The cutting-oxygen valve of a gas cutting carriage needs its bonnet: the piece that closes the valve chamber, guides the needle and carries the stem seal. Heights are from the face of the valve block's 17 mm boss.

- Port: M10 x 1, 8.5 mm of thread. The bonnet goes in with oxygen-safe thread sealant, which makes the joint gas-tight.
- Needle: M6 x 0.75 thread, from −7.5 to 1 mm when open; a 4.9 mm collar that must be stopped at 4 mm; then a 3.98 mm stem. It closes by moving 3 mm inward.
- Seal: a 4 x 1.5 mm O-ring round the stem, kept in by a gland nut. The nut is M10 x 1, from 11.6 to 21 mm, with its inner floor at 19.5 mm.

Oxygen is at 3 bar, proof pressure 6 bar. Oil and grease are forbidden. The bonnet is fitted once with a spanner and must stay put when the gland nut is tightened. 400 a year.

Oxygen service points to brass, which resists ignition and cuts cleanly. I turn the bonnet from 17 mm hexagon bar of C360, so the spanner flats come with the bar.

The lower M10 thread is 5.4 mm long with an undercut below the shoulder. At 6 bar the gas pushes with 0.6 × 78.5 = 47 N, a trifle for it. A 16 mm neck seats on the boss, and the hexagon runs from 2 to 11 mm, just under the gland nut. It can be held while the nut is turned.

Inside, the M6 thread runs from −7 to 2.5 mm. With the valve shut it still holds 5 mm of the needle. The bore narrows to 4.1 mm at 4 mm height; that step stops the collar, so the needle can't be screwed out under pressure.

At the top, a recess of 6.4 mm by 2 mm holds the O-ring. It squeezes the 1.5 mm section to 1.2 mm between wall and stem.

The model, in build123d:

```python
"""Cutting bonnet."""

from dataclasses import dataclass
from math import cos, pi, radians, tan
from build123d import *

Z = Vector(0, 0, 1)
COARSE = {3: 0.5, 4: 0.7, 5: 0.8, 6: 1, 8: 1.25}
DRILL_POINT = 0.3  # height of a 118 degree point, in diameters


@dataclass(frozen=True)
class Drilled:
    """A hole. A pitch taps it, fit reams or bores it, sink is the diameter of its countersink."""

    at: tuple
    along: Vector
    d: float
    depth: float
    through: bool = False
    flat: bool = False
    fit: bool = False
    pitch: float = 0
    beyond: float = 0  # how much deeper the drill goes than the tap or reamer
    sink: float = 0
    cone: float = 90

    @property
    def drill_d(self):
        return self.d - (self.pitch or 0.2 * self.fit)


def tapped(at, along, d, depth, pitch=None, beyond=None, through=False, flat=False):
    pitch = pitch or COARSE[d]
    return Drilled(at, along, d, depth, through, flat, pitch=pitch, beyond=0 if through else beyond or 2 * pitch, sink=d + 0.4)


def steps(z, *lengths):
    """(diameter, z, chamfer) corners of a turned outline from (diameter or cone, end[, first chamfer, last chamfer])."""
    corners = []
    for d, end, *edges in lengths:
        first, last = d if isinstance(d, tuple) else (d, d)
        edges = edges or (0, 0)
        if not corners or corners[-1][0] != first:
            corners.append((first, z, edges[0]))
        corners.append((last, end, edges[1]))
        z = end
    return corners


NEEDLE_PITCH = 0.75
CUTTING_REACH = 7
BONNET_TOP = 12.5


def corners_d(across_flats):
    return across_flats / cos(pi / 6)


def hexagon(across_flats, end):
    """A length of hexagon bar in a turned outline, its corners chamfered."""
    edge = (corners_d(across_flats) - across_flats) / 2
    return corners_d(across_flats), end, edge, edge


def bonnet_outline(across_flats, reach):
    neck = [(16, reach - 5)] if reach else []
    return steps(-7, (10, -1.6, 0.6, 0), (8.6, 0), *neck, hexagon(across_flats, reach + 4), (8.6, reach + 5.6), (10, reach + 9.3, 0, 0.6),
                 (8.6, reach + BONNET_TOP))


def bonnet_bore(reach):
    top = reach + BONNET_TOP
    return [tapped((0, 0, -7), Z, 6, 9.5, NEEDLE_PITCH, flat=True), Drilled((0, 0, top), -Z, 6.4, 2, flat=True),  # groove for a 4 x 1.5 O-ring
            Drilled((0, 0, top - 2), -Z, 4.1, top - 6, True)]


def outline(corners):
    """A polygon; a third number rounds that corner."""
    with BuildSketch() as sketch:
        Polygon(*[corner[:2] for corner in corners], align=None)
        for x, y, *radius in corners:
            if radius:
                fillet(sketch.vertices().sort_by_distance((x, y, 0))[0], radius[0])
    return sketch.sketch


def half_section(corners):
    """The half section of a turned outline, in the XZ plane."""
    with BuildSketch(Plane.XZ) as sketch:
        Polygon((0, corners[0][1]), *[(d / 2, z) for d, z, _ in corners], (0, corners[-1][1]), align=None)
        for d, z, edge in corners:
            if edge:
                chamfer(sketch.vertices().sort_by_distance((d / 2, z, 0))[0], edge)
    return sketch.sketch


def hex_prism(across_flats, low, high, mode=Mode.ADD):
    with BuildSketch(Plane.XY.offset(low)) as sketch:
        RegularPolygon(across_flats / 2, 6, major_radius=False)
    extrude(sketch.sketch, high - low, mode=mode)


def drill(*groups):
    """Cuts holes with their countersinks and drill points; threads at the major diameter."""
    cutters = []
    for hole in (hole for group in groups for hole in group):
        r, floor = hole.d / 2, hole.depth + hole.beyond
        mouth = [(hole.sink / 2, 0), (r, (hole.sink / 2 - r) / tan(radians(hole.cone / 2)))] if hole.sink else [(r, 0)]
        pilot = [(hole.drill_d / 2, hole.depth), (hole.drill_d / 2, floor)] if hole.beyond else []
        point = 0 if hole.flat or hole.through else DRILL_POINT * hole.drill_d
        section = Plane.XZ * outline([(0, 0), *mouth, (r, hole.depth), *pilot, (0, floor + point)])
        cutters.append(Plane(hole.at, z_dir=hole.along).location * revolve(section, Axis.Z, mode=Mode.PRIVATE))
    add(cutters, mode=Mode.SUBTRACT)


def turned(corners, *holes, flats=None):
    """A piece from round or hexagon bar."""
    with BuildPart() as piece:
        revolve(half_section(corners), Axis.Z)
        if flats:
            hex_prism(flats - 0.002, corners[0][1], corners[-1][1], Mode.INTERSECT)
        drill(*holes)
    return piece.part


result = turned(bonnet_outline(17, CUTTING_REACH), bonnet_bore(CUTTING_REACH), flats=17)
```
